A guided vehicle's driven wheel has a moulded polyurethane tyre, 150 mm outside, 40 mm wide and 8 mm thick, and needs a body to carry it. From the tyre's inner edge, measured outward, a fixed bearing housing of 56 mm diameter reaches in to 26 mm and screw heads within 80 mm diameter reach 3 mm, while the 20 mm shaft offers a 25 mm shoulder at 31 mm, a 6 x 6 x 20 mm round-ended key standing 2.5 mm proud, and a clamping washer at 55 mm. The wheel may carry 1.54 kN and 46 N m, vehicle mass should be kept low, and 400 are made a year.

The bearing housing has to sit inside the wheel, so the body is a dish: 116 mm across and 31 mm deep from the inner side. That clears the housing's end by 5 mm. A 9 mm web and a 9 mm rim remain, with a 40 mm hub standing out to the washer.

Turned from 6061-T6 it weighs about 0.65 kg; steel would be 1.9 kg. A casting could save chips, but 400 a year and a concentric bore and rim favour turning both in one chucking.

Polyurethane could creep sideways on a smooth rim, so two grooves, 6 mm wide and 1.5 mm deep, lock it in. They don't stop it from turning: 46 N m is 690 N at the rim's 67 mm radius, and smooth lands would leave that to the moulding's grip. So the three lands beside the grooves have a straight knurl, cut in the same chucking: 420 ridges along the axle, at 1 mm pitch and 0.4 mm deep. On 28 mm of land their flanks offer 4,700 mm², so 690 N presses on the polyurethane with only 0.15 MPa.

The broached keyway is the most loaded spot. 46 N m at 10 mm radius is 4.6 kN, on 14 x 2.5 mm of straight key flank: 131 MPa, about half of the alloy's yield strength.

The part in build123d (millimetres):

```python
"""Wheel core. Z runs outward along the axle, and the tyre's inner edge is at z = 17."""

from build123d import *

WHEEL_D, WHEEL_W, TRACK, TREAD = 150, 40, 450, 8
ARM_Y = 188
ARM_T = 8
AXLE_D, AXLE_BEARING, SPACER_L = 20, (20, 42, 12), 8  # 6004
BEARING_ZS = (ARM_T, ARM_T + AXLE_BEARING[2] + SPACER_L)
SEAT_END = BEARING_ZS[1] + AXLE_BEARING[2]
TYRE_Z = TRACK / 2 - ARM_Y - WHEEL_W / 2
RIM_GROOVE, RIM_GROOVE_Z = (6, 1.5), 10  # width and depth; from the middle of the tread
KNURL = (420, 0.4)  # ridges, at 1 mm pitch, and their depth
HUB_Z, HUB_L, HUB_D, DISH_D = SEAT_END + SPACER_L, 24, 40, 116
WHEEL_KEY = (6, 20)


def figure(points, plane=Plane.XY):
    """A closed outline. A third number rounds that corner; a negative one chamfers it."""
    with BuildSketch(plane) as sketch:
        with BuildLine():
            Polyline([p[:2] for p in points], close=True)
        make_face()
        for x, y, size in (p for p in points if len(p) > 2):
            corner = sketch.vertices().sort_by_distance((x, y, 0))[0]
            fillet(corner, size) if size > 0 else chamfer(corner, -size)
    return sketch.sketch


def half_section(points):
    """Radius and height, to be revolved about Z."""
    return figure(points, Plane.XZ)


def block(size, at=(0, 0, 0), r=0, mode=Mode.ADD):
    """A box that stands on a point, with its upright edges rounded."""
    with BuildSketch(Plane.XY.offset(at[2])) as sketch:
        with Locations(at[:2]):
            RectangleRounded(size[0], size[1], r) if r else Rectangle(size[0], size[1])
    extrude(sketch.sketch, size[2], mode=mode)


def key_depth(key):
    return {5: 3, 6: 3.5}[key[0]]  # DIN 6885


def keyway_reach(d, key):
    return d / 2 - key_depth(key) + key[0] + 0.3


def keyway(d, key, z0, z1):
    """An open keyway on the +X side of a bore."""
    reach = keyway_reach(d, key)
    block((reach, key[0], z1 - z0), (reach / 2, 0, z0), mode=Mode.SUBTRACT)


def rim_line(middle):
    """The rim from its inner edge to its outer one. The tyre keys into its two grooves, and into the knurl on the lands."""
    rim, half, (width, depth) = WHEEL_D / 2 - TREAD, WHEEL_W / 2, RIM_GROOVE
    grooves = [(r, middle + z + s * width / 2) for z in (-RIM_GROOVE_Z, RIM_GROOVE_Z) for r, s in ((rim, -1), (rim - depth, -1), (rim - depth, 1), (rim, 1))]
    return [(rim, middle - half), *grooves, (rim, middle + half)]


def knurl():
    """A straight knurl on the rim's lands. Its ridges keep a narrow crest of the turned face, and the grooves are deeper."""
    rim, (ridges, depth) = WHEEL_D / 2 - TREAD, KNURL
    line = [tuple((Rot(0, 0, k * 180 / ridges) * Pos(rim + (0.1 if k % 2 else -depth), 0)).position)[:2] for k in range(2 * ridges)]
    with BuildSketch(Plane.XY) as sketch:
        Circle(rim + 1)
        Polygon(*line, align=None, mode=Mode.SUBTRACT)
    extrude(sketch.sketch, TYRE_Z + WHEEL_W + 1, mode=Mode.SUBTRACT)


with BuildPart() as part:
    revolve(half_section([(AXLE_D / 2, HUB_Z, -0.5), (DISH_D / 2, HUB_Z), (DISH_D / 2, TYRE_Z, -1), *rim_line(TYRE_Z + WHEEL_W / 2), (HUB_D / 2, TYRE_Z + WHEEL_W),
                          (HUB_D / 2, HUB_Z + HUB_L, -1), (AXLE_D / 2, HUB_Z + HUB_L)]), Axis.Z)
    keyway(AXLE_D, WHEEL_KEY, HUB_Z, HUB_Z + HUB_L)
    knurl()

result = part.part
```
